- One pinion design is to serve two compound gears in a servo, upright in one and upside down in the other: 10,000 a year.
- It turns on a fixed, hardened 1.5 mm pin, in grease.
- Heights run from its free end. The mating wheel's teeth lie between 0 and 1.8 mm.
- A separate wheel, 1.5 mm thick, sits at 2.0 to 3.5 mm and must turn with the pinion. Its hole will be cut to suit.
- Mates, both module 0.3, 20°, profile shift -0.4: 45 teeth with axes 8.25 mm apart and a 1.5 mm face, or 44 teeth with axes 8.1 mm apart and a 1.8 mm face.
- The worst torque is 0.13 N m, in the second place.

Both centre distances give 10 teeth, shifted outward by 0.4 module to match the wheels. In the harder place the teeth carry 0.13 / 0.0015, about 87 N. On a 1.8 mm face that is around 540 MPa at the root, so I use 16MnCr5, hobbed and case-hardened.

The attached wheel lies right against the working teeth, where a hob would have no run-out if the two were one piece. Instead the teeth run the full 3.5 mm, and the last 1.5 mm is turned down to a 3.31 mm stub. These shortened teeth press through a matching hole and carry the torque on their flanks. A small bevel at the end starts them in.

The bore is 1.53 mm, broached before hardening. Its 0.03 mm of play on the pin allows for the quench and the press. It leaves 0.48 mm of metal under the tooth roots.

The part in CadQuery (millimetres):

```python
"""Small pinion."""

import math
import cadquery as cq

PIN_LEAD_IN = 0.1


class Gear:
    def __init__(self, module, teeth, shift, addendum=1):
        self.module = module
        self.teeth = teeth
        self.shift = shift
        self.addendum = addendum

    @property
    def pitch_r(self):
        return self.module * self.teeth / 2

    @property
    def base_r(self):
        return self.pitch_r * math.cos(math.radians(PRESSURE_ANGLE))

    @property
    def tip_r(self):
        return self.pitch_r + self.module * (self.addendum + self.shift)

    @property
    def root_r(self):
        return self.pitch_r - self.module * (1.25 - self.shift)


PRESSURE_ANGLE, SHIFT, TOPPED, BACKLASH = 20, 0.4, 0.9, 0.012
SMALL_PINION = Gear(0.3, 10, SHIFT, TOPPED)
THIN_FACE = 1.5
PINION_FACE = 2
SMALL_STUB_D = 3.3
STUB_PRESS = 0.01
HUB_BEVEL = 0.1
PIN_BORE = 1.53


def polar(centre, r, angle):
    return centre[0] + r * math.cos(math.radians(angle)), centre[1] + r * math.sin(math.radians(angle))


ORIGIN = (0, 0)


def half_tooth(gear, r, thinned):
    """Half the angle, in degrees, that a tooth fills at radius r."""
    a = math.radians(PRESSURE_ANGLE)
    b = math.acos(min(1, gear.base_r / r))
    thick = gear.module * (math.pi / 2 + 2 * gear.shift * math.tan(a)) - thinned
    return math.degrees(thick / (2 * gear.pitch_r) + math.tan(a) - a - math.tan(b) + b)


def teeth(gear, thinned=BACKLASH):
    """A gear's outline, with its first tooth on +x: two involutes, a land and a round root, patterned."""
    start, pitch = max(gear.root_r + 0.25 * gear.module, gear.base_r), 360 / gear.teeth
    radii = [start + (gear.tip_r - start) * f for f in (0, 0.15, 0.4, 0.7, 1)]
    root_half = half_tooth(gear, start, thinned)
    outline = cq.Workplane("XY").moveTo(*polar(ORIGIN, start, -root_half))
    for k in range(gear.teeth):
        turn = k * pitch
        left, right = (
            [polar(ORIGIN, r, turn + side * half_tooth(gear, r, thinned)) for r in radii] for side in (1, -1)
        )
        outline = (
            outline.spline(right[1:], includeCurrent=True)
            .threePointArc(polar(ORIGIN, gear.tip_r, turn), left[-1])
            .spline(left[-2::-1], includeCurrent=True)
            .threePointArc(
                polar(ORIGIN, gear.root_r, turn + pitch / 2),
                polar(ORIGIN, start, turn + pitch - root_half),
            )
        )
    return outline.close()


gear = SMALL_PINION
face = PINION_FACE
stub_d = SMALL_STUB_D
stub_l = THIN_FACE

top, r = face + stub_l, (stub_d + STUB_PRESS) / 2
turned_off = (
    cq.Workplane("XZ")
    .polyline([
        (r, face),
        (gear.tip_r + 1, face),
        (gear.tip_r + 1, top),
        (r - HUB_BEVEL, top),
        (r, top - HUB_BEVEL),
    ])
    .close()
    .revolve(360, (0, 0, 0), (0, 1, 0))
)

result = (
    teeth(gear)
    .extrude(top)
    .cut(turned_off)
    .faces(">Z")
    .workplane(origin=(0, 0, top))
    .cskHole(PIN_BORE, PIN_BORE + 2 * PIN_LEAD_IN, 90)
    .faces("<Z")
    .workplane(origin=(0, 0, 0))
    .cskHole(PIN_BORE, PIN_BORE + 2 * PIN_LEAD_IN, 90)
)
```
